- Draws the two jaws of a vacuum flange clamp together. It swings on a pin in one jaw's fork and drops into the other's, carrying its nut.
- All lengths from the pin's axis. Pin: 3.5 mm.
- Own fork: slot 6.6 mm wide at the pin, 6 mm at the jaw's back; its floor is 5.3 mm from the axis.
- Other fork: slot 6 mm at the washer's seat. The seat is at 19.8 mm when the clamp is tight, and at 31.5 mm when the bolt first swings in. It must then also lift the washer over 1.4 mm pips.
- Washer: bore 5.3 mm, 1 mm thick. Nut: M5 x 0.8, 10 mm of thread; it may run down to 19 mm.
- Tension 2 kN at worst.
- 0 to 150 °C, clean room air, no rust.
- Yearly need: 100,000.

Length comes first. At first catch the nut's face is at 31.5 + 1.4 + 1 = 33.9 mm, and about 1 mm further out while the washer passes the pips, as the open jaw tilts them away. A 41 mm bolt with a 0.6 mm tip chamfer leaves about 5 mm of thread in the nut, enough to start pulling.

The shank is 5 mm for M5, which carries 2000 N / 14.2 mm² = 141 MPa. The rolled thread begins 13 mm from the pin's axis, well below the nut's lowest place at 19 mm.

For the eye, a 9 mm ball is cold-headed on 23MnB4 wire and trimmed to two flats 5.7 mm apart. That fits the 6.6 mm slot, and the ball's 4.5 mm radius turns clear of the floor at 5.3 mm. A 3.7 mm hole gives the pin 0.2 mm of play. Across the hole 26 mm² of steel remains, so the eye sees about 75 MPa and the thread stays the weakest section. The bolt is hardened, then nickel-plated against rust.

CAD program (CadQuery, mm):

```python
"""Eye bolt. The eye at the origin, its hole along y, the shank along +z."""

import cadquery as cq

EYE_HOLE = 3.7
THREAD_D = 5
BOLT_L, TIP_CHAMFER = 41, 0.6
EYE_D, EYE_W = 9, 5.7

eye = cq.Workplane("XY").sphere(EYE_D / 2).intersect(
    cq.Workplane("XY").box(2 * EYE_D, EYE_W, 2 * EYE_D)
)
shank = (
    cq.Workplane("XY")
    .circle(THREAD_D / 2)
    .extrude(BOLT_L)
    .faces(">Z")
    .edges()
    .chamfer(TIP_CHAMFER)
)
hole = cq.Workplane("XZ").circle(EYE_HOLE / 2).extrude(EYE_W, both=True)

bolt = eye.union(shank).cut(hole)

result = bolt
```
